At the rear end of a hollow shaft in a hand controller's wrist, a plate must clamp the motor's rotor, a brake hub, two spacers and the bearings' inner rings against a shoulder. The rotor is 41 mm across on the 30 mm shaft and stands 0.3 mm beyond the shaft's end, which has three M3 threads, 8.5 mm deep, at radius 11 mm; a fixed 10 mm spindle passes through the centre. From the rotor's end face there are 10 mm to a fixed wall, screw heads included, and four plates are needed a year.

A flat ring is enough. Its 34 mm outside overlaps the rotor by 2 mm all round, and its 12 mm hole clears the spindle by 1 mm. Since the rotor stands proud of the shaft, the screws pull the plate onto the rotor and load the whole stack.

At 3 mm thick, with M3 cap heads on top, it takes 6 mm of the 10 mm available. An M3 x 10 screw then has 6.7 mm in the thread. The three holes are 3.4 mm, so the pattern needs no close tolerance.

I use 6061 plate, laser-cut complete. Aluminium isn't drawn to the rotor's magnets, which makes the plate easy to place and take off. Nothing here needs a machined fit.

The model, in FreeCAD:

```python
"""Rotor plate. Clamps rotor, brake hub, spacers and inner rings on the shaft"""

from math import cos, radians, sin

import FreeCAD as App
import Part
from FreeCAD import Vector

CLEAR = {3: 3.4}
SHEET = 3
END_SCREW_R = 11


def polar(r, angle):
    return r * cos(radians(angle)), r * sin(radians(angle))


def ring_of(r, angles=(90, 210, 330)):
    return [polar(r, a) for a in angles]


def level(z, spots=((0, 0),)):
    return [Vector(x, y, z) for x, y in spots]


def drill(shape, points, out, d, depth):
    """Holes that open toward out at the points."""
    return shape.cut([Part.makeCylinder(d / 2, depth, p, -out) for p in points])


def make_ring(bore, outside, length):
    return Part.makeCylinder(outside / 2, length).cut(Part.makeCylinder(bore / 2, length))


part = make_ring(12, 34, SHEET)
part = drill(part, level(SHEET, ring_of(END_SCREW_R)), Vector(0, 0, 1), CLEAR[3], SHEET)

result = part
Part.show(result)
```
